Operators lift a full oil can, about 11 kg, on and off a trolley, often without seeing its underside. Four of these under the can guide it into place, and carry it when it is put on the ground.

From the can's flat floor, measured down:
- The trolley has four rubber pads, one under each foot. They are 10 high, 20 across at the base and 17 at the top, with a rounded rim, and the can's floor must rest on them.
- The can should find its place from 8 mm off, and then stay within about 2.5 mm.
- The cover on which the pads stand must not be touched.
- The can's floor is 0.8 mm stainless steel, and must stay oil-tight.
- Rain, oil and rough ground. 800 a year.

A ring that opens downward like a funnel does both jobs: its slope slides the can over onto the pad, and its rim is a foot. The mouth is 31 mm. The pad's flat top is about 15 across inside its rounded rim, so the can is caught from 8 mm aside. The throat is 21, which leaves about 2.3 mm of play round the pad.

It is 8.5 high against the pad's 10. The can's weight therefore stays on the rubber, with 1.5 mm of air under the rim, before the rubber gives.

I use the can's own kind of steel, 304, so that it can be welded to the thin floor from outside, with no hole to leak. The wall is 2 mm measured level, so the rim is 2 wide, and 1.7 mm square to the slope: enough for stones and for a can set down on one foot. It is bored from thick tube, its outside turned to follow the funnel, then parted off and tumbled.

The part in build123d (millimetres):

```python
"""Can foot. The can stands on four of them when it is set down; on the trolley each lies over a pad."""

from build123d import *

CAN_FOOT_H, CAN_FOOT_T, CAN_FOOT_THROAT, CAN_FOOT_MOUTH = 8.5, 2, 21, 31  # funnels that find the pads from 8 aside and hold within 2.5


def outline(corners):
    """A flat face through corners (x, y) or (x, y, radius)."""
    face = Face(Wire.make_polygon([c[:2] for c in corners]))
    for x, y, r in (c for c in corners if len(c) == 3):
        face = face.fillet_2d(r, [face.vertices().sort_by_distance((x, y, 0))[0]])
    return face


CAN_FOOT_INSIDE = [(CAN_FOOT_MOUTH / 2, -CAN_FOOT_H), (CAN_FOOT_THROAT / 2, 0)]
CAN_FOOT_OUTSIDE = [(r + CAN_FOOT_T, z) for r, z in CAN_FOOT_INSIDE]
corners = [*CAN_FOOT_INSIDE, *CAN_FOOT_OUTSIDE[::-1]]

with BuildPart() as part:
    with BuildSketch(Plane.XZ):
        add(outline(corners))
    revolve(axis=Axis.Z)

result = part.part
```
